Design the shelf for the flight controller in a small aircraft's pod. It sits above the battery, and the battery slides in and out beneath it.

Heights are from the pod's seam, lengths forward from the rear bulkhead's front face. The controller's centre is at 45 mm on the centreline. It has four holes on a 20 mm square, a 1.6 mm board, and silicone sleeves 5 mm across and 3 mm long that must be squeezed by 0.3 mm. With its receiver it weighs 8.5 g; allow ten times that on landing.

The battery's top is 1 mm below the seam. Strips along both pod walls end 4 mm above the seam and run from 0 to 40 mm; there the pod is 57 mm wide inside at 40 mm and 54.5 at 24. The bulkhead, 1.5 mm thick, has a slot 18.2 x 2.2 mm centred 5 mm above the seam. The near side of the wing spar is at 63 mm. Forty a year.

Under 1 N of load, a 2 mm ASA plate is ample. What matters is that no screw point can reach the battery.

The plate lies on the wall strips, from 4 to 6 mm above the seam. Two arms, 16 mm from front to back, reach out to the pod's walls, and a 16 mm tab enters the bulkhead's slot. The middle is 28 mm wide and stops 4 mm short of the spar.

Four bosses, 5.4 mm across, hang 3 mm below the plate and end 2 mm above the battery. Their 1.7 mm holes are blind, 4.2 mm deep with a 0.8 mm floor. An 8 mm tapping screw passes 1.6 mm of board and 2.7 mm of sleeve, so 3.7 mm enters the boss. A longer screw must not be used.

I print it upside down, bosses up, so the face under the sleeves is flat. There is a 14 x 16 mm window behind the controller.

The model, in CadQuery:

```python
"""Avionics tray.

The origin is under the controller's centre, on the plate's top face, 6 mm above the seam. y runs aft: the rear bulkhead's front face is at y = 45.
The pod's rows and the constants that end in _Y count from the wing's leading edge instead, which puts that face at 104.
"""

import math
import cadquery as cq

BOND = 0.1  # glue line
POD = [(-243, 1.5, 1.5, 1.5, 2), (-242, 5, 5.5, 5.5, 2), (-239, 9.5, 11, 11, 2.1), (-232, 15, 17.5, 17.5, 2.2), (-215, 23.5, 26, 27, 2.3),
       (-190, 30, 33, 34, 2.3), (-150, 34, 39, 39, 2.3), (-100, 35, 42, 40, 2.3), (-50, 34.5, 41.5, 37, 2.3), (0, 33, 38, 33, 2.3),
       (50, 31, 32, 28, 2.3), (100, 27, 26, 23, 2.3), (150, 18, 18.5, 16.5, 2.1), (182, 11.3, 11.3, 10.8, 2), (197, 9.5, 9.5, 9.5, 2), (207, 9, 9, 9, 2)]
POD_DRAFT = 3
WALL = 1
SEAM_STRIP = (1.2, 8)
REAR_STRIP_Y = 64
PLATE = 1.5
THICK_PLATE = 2
REAR_FRAME_Y = 104
AVIONICS_TRAY_Z = SEAM_STRIP[1] / 2 + THICK_PLATE
TRAY_TAB = 16
TRAY_LUG = 16
STACK_Y = 59
STACK_PITCH = 20
STACK_BOSS = (5.4, 5)
STACK_FLOOR = 0.8
PILOT_22 = 1.7


def tan(degrees):
    return math.tan(math.radians(degrees))


def about(middle, size):
    return middle - size / 2, middle + size / 2


def faired(rows, shares):
    """Rows at these shares of the whole run, on curves that pass through the given ones and never overshoot them."""
    steps = [math.hypot(b[0] - a[0], b[1] - a[1]) for a, b in zip(rows, rows[1:])]
    rates = [[(v - u) / h for u, v in zip(a, b)] for a, b, h in zip(rows, rows[1:], steps)]
    slopes = [rates[0], *([2 * p * q / (p + q) if p * q > 0 else 0 for p, q in zip(a, b)] for a, b in zip(rates, rates[1:])), rates[-1]]
    run, out = [0], []
    for step in steps:
        run.append(run[-1] + step)
    for share in shares:
        k = min(sum(r <= share * run[-1] for r in run), len(steps)) - 1
        t, h = (share * run[-1] - run[k]) / steps[k], steps[k]
        out.append([(1 + 2 * t) * (1 - t) ** 2 * a + t * (1 - t) ** 2 * h * p + t * t * (3 - 2 * t) * b + t * t * (t - 1) * h * q
                    for a, b, p, q in zip(rows[k], rows[k + 1], slopes[k], slopes[k + 1])])
    return out


def arch(y, half, high, fullness, draft=0):
    """Half a section, from the seam over the top (or under the belly) to the seam."""
    lean, points = tan(draft) * abs(high), []
    for k in range(13):
        across, rise = math.cos(k * math.pi / 12), round(math.sin(k * math.pi / 12), 9)
        swell = (abs(across) ** fullness + rise ** fullness) ** (-1 / fullness)
        points.append(cq.Vector((half - lean * rise * swell) * across * swell, y, high * rise * swell))
    ways = [cq.Vector(-lean, 0, way * high) * (math.pi / 12) for way in (1, -1)]
    return cq.Edge.makeSpline(points, tangents=ways, parameters=list(range(13)), scale=False)


def pod_body(inset=0.0):
    """The pod, so far inside its skin."""
    rows, sections = faired(POD, [(k / 39) ** 1.4 for k in range(40)]), []
    for k, (y, *sizes, fullness) in enumerate(rows):
        before, after = rows[max(k - 1, 0)], rows[min(k + 1, len(rows) - 1)]
        slants = [math.atan2(after[i] - before[i], after[0] - before[0]) for i in (1, 2, 3)]
        half, top, bottom = (size - inset * math.cos(slant) for size, slant in zip(sizes, slants))
        y += inset * math.sin(sum(slants) / 3)
        sections.append(cq.Wire.assembleEdges([arch(y, half, high, fullness, POD_DRAFT) for high in (top, -bottom)]))
    return cq.Solid.makeLoft(sections)


def pod_section(origin, inset):
    """The pod's section on a level plane, seen from that plane's origin."""
    level = cq.Face.makePlane(900, 900, origin, (0, 0, 1))
    return pod_body(inset).intersect(level).Faces()[0].translate(cq.Vector(*origin) * -1)


STACK_HOLES = [(x, y) for x in about(0, STACK_PITCH) for y in about(0, STACK_PITCH)]

front, rear = -STACK_PITCH / 2 - 4, REAR_FRAME_Y - STACK_Y

section = pod_section((0, STACK_Y, AVIONICS_TRAY_Z), WALL + BOND)
pod_slice = cq.Workplane(obj=cq.Solid.extrudeLinear(section, cq.Vector(0, 0, -THICK_PLATE)))
window = cq.Workplane(origin=(0, rear - 14, 0)).rect(14, 16).extrude(-THICK_PLATE).edges("|Z").fillet(4)

tray = (
    cq.Workplane("XY")
    .moveTo(0, REAR_STRIP_Y - STACK_Y + TRAY_LUG / 2)
    .rect(80, TRAY_LUG)
    .extrude(-THICK_PLATE)
    .intersect(pod_slice)
    .moveTo(0, (front + rear) / 2)
    .rect(-2 * front, rear - front)
    .extrude(-THICK_PLATE)
    .moveTo(0, (front + rear + PLATE) / 2)
    .rect(TRAY_TAB, rear + PLATE - front)
    .extrude(-THICK_PLATE)
    .cut(window)
    .pushPoints(STACK_HOLES)
    .circle(STACK_BOSS[0] / 2)
    .extrude(-STACK_BOSS[1])
    .pushPoints(STACK_HOLES)
    .hole(PILOT_22, STACK_BOSS[1] - STACK_FLOOR)
)

result = tray
```
